- The last piece of a picking robot's arm, which tools are bolted to. One a year.
- Tool side: face to ISO 9409-1-50-4-M6. That is 63 mm outside, four M6 on a 50 mm circle, a 31.5 mm centring recess and a 6 mm dowel on the same circle, midway between two screws.
- Arm side: a spigot of 58 mm, 11 mm long. At 6.5 mm from its shoulder it has six radial M4 threads 60 degrees apart, and four 4 mm spring pins at 30, 150, 210 and 335 degrees. Angles run clockwise, seen from the arm, with one thread at 0 and the tool's dowel at 90.
- A signal lead comes out of the spigot's middle and must end in a socket on the flange's side. The socket has an M8 thread 12.5 mm long.
- Torque from the arm: 54 N m peak.
- Tools are changed often, indoors.

Both ends are round and share one axis, so the flange is turned from 6061 bar in two set-ups; the holes are drilled in a jig.

The arm's end is a socket 12 mm deep with a 4 mm wall. Six countersunk M4 screws hold the spigot. Four pins take the torque: 54 N m at 29 mm is about 470 N on each. To part the joint, they are driven on into the spigot's hollow. Behind the pin at 335 degrees, though, the head of an M3 screw reaches out to 22 mm from the axis: a 10 mm pin would stop there after 0.7 mm and still lock the joint. So that pin must be 6 mm long; the other three stay at 10 mm. Driven on, it then stops with its outer end at 28 mm, 1 mm inside the spigot's face, and the 2.3 mm that it normally stands in the spigot bear 470 N at about 50 N/mm2. The model still has all four pins 10 mm long.

The tool's end follows the standard in all but one hole. Its M6 threads are 10 mm deep, and the dowel's hole is reamed to 5.98 mm instead of 6 H7, so that the dowel stays in when tools are changed.

Between the ends lies a 38 mm cavity where the lead can turn. The wall beside it is 12.5 mm thick, which matches the side socket's thread. That M8 hole sits 19.5 mm from the arm's end, between the arm's socket and the tool's threads. Together these make the flange 41 mm long.

CAD program (CadQuery, mm):

```python
"""Tool flange."""

import math
import cadquery as cq

# Small socket
SOCKET_OD, SOCKET_BORE, SOCKET_DEEP = 66, 58, 12
SOCKET_SCREW, SOCKET_RING, SOCKET_PIN = 4, 6.5, 4
SOCKET_SCREW_ANGLES = range(0, 360, 60)
SOCKET_PIN_ANGLES = (30, 150, 210, 335)
# Tool flange, ISO 9409-1-50-4-M6
FLANGE_D, FLANGE_LONG, FLANGE_RECESS = 63, 41, 31.5
FLANGE_PCD, FLANGE_CAVITY, FLANGE_SOCKET_Z = 50, 38, 19.5
PITCH = {6: 1}
TAP_DRILL = {6: 5}
CLEAR = {4: 4.5}
SUNK_HEAD, SINK_BELOW = 2.24, 0.35  # ISO 10642: head over thread; its depth under a round face
POINT = 0.3  # height of a drill's point over its diameter


def polar(r, angle, z=0):
    return (r * math.cos(math.radians(angle)), r * math.sin(math.radians(angle)), z)


def blind_hole(at, d, deep, drill, drill_deep):
    """A threaded or reamed hole down from a point, with its deeper drilling and the drill's point."""
    return (
        cq.Workplane("XZ")
        .polyline([(0, 0), (d / 2, 0), (d / 2, -deep), (drill / 2, -deep),
                   (drill / 2, -drill_deep), (0, -drill_deep - POINT * drill)])
        .close()
        .revolve(360, (0, 0), (0, 1))
        .translate(at)
    )


def socket_screws():
    """Countersunk holes round a socket."""
    clear = CLEAR[SOCKET_SCREW] / 2
    sink = SUNK_HEAD * SOCKET_SCREW / 2 + SINK_BELOW
    face, end = SOCKET_OD / 2, SOCKET_BORE / 2 - 1
    screw = (
        cq.Workplane("XZ", origin=(0, 0, SOCKET_RING))
        .polyline([(end, 0), (end, clear), (face - sink + clear, clear),
                   (face + 1, sink + 1), (face + 1, 0)])  # the cutter starts 1 mm above the face
        .close()
        .revolve(360, (0, 0), (1, 0))
    )
    return [screw.rotate((0, 0, 0), (0, 0, 1), a) for a in SOCKET_SCREW_ANGLES]


def socket_pins():
    """Socket and spigot are drilled in one jig. A pin is driven on into the spigot's hollow to part them; the one at 335 degrees must be 6 long for that, as a screw head stands behind it."""
    pin = (
        cq.Workplane("YZ", origin=(SOCKET_BORE / 2 - 1, 0, SOCKET_RING))
        .circle(SOCKET_PIN / 2)
        .extrude((SOCKET_OD - SOCKET_BORE) / 2 + 2)
    )
    return [pin.rotate((0, 0, 0), (0, 0, 1), a) for a in SOCKET_PIN_ANGLES]


od, bore = SOCKET_OD / 2, SOCKET_BORE / 2
outer, recess, cavity = FLANGE_D / 2, FLANGE_RECESS / 2, FLANGE_CAVITY / 2

TOOL_FLANGE_PROFILE = [
    (bore, 0.6), (bore + 0.6, 0),
    (od - 0.3, 0), (od, 0.3),
    (od, SOCKET_DEEP), (outer, SOCKET_DEEP + 1.5),
    (outer, FLANGE_LONG - 1), (outer - 1, FLANGE_LONG),
    (recess + 0.6, FLANGE_LONG), (recess, FLANGE_LONG - 0.6),
    (recess, FLANGE_LONG - 10), (cavity, FLANGE_LONG - 14),
    (cavity, SOCKET_DEEP), (bore, SOCKET_DEEP),
]

piece = cq.Workplane("XZ").polyline(TOOL_FLANGE_PROFILE).close().revolve(360, (0, 0), (0, 1))

# M6 threads and the dowel hole in the top face
for angle in (45, 135, 225, 315):
    piece = piece.cut(blind_hole(polar(FLANGE_PCD / 2, angle, FLANGE_LONG), 6, 10, TAP_DRILL[6], 10 + 3 * PITCH[6]))
TOOL_DOWEL = polar(FLANGE_PCD / 2, 90, FLANGE_LONG)
piece = piece.cut(blind_hole(TOOL_DOWEL, 5.98, 7, 5.8, 8))

for hole in socket_screws() + socket_pins():
    piece = piece.cut(hole)

# M8 thread through the side into the cavity
TOOL_PLUG_DEEP = outer - cavity
plug = (
    cq.Workplane("YZ", origin=(cavity - 0.5, 0, FLANGE_SOCKET_Z))
    .circle(8 / 2)
    .extrude(TOOL_PLUG_DEEP + 1.5)
)
result = piece.cut(plug)
```
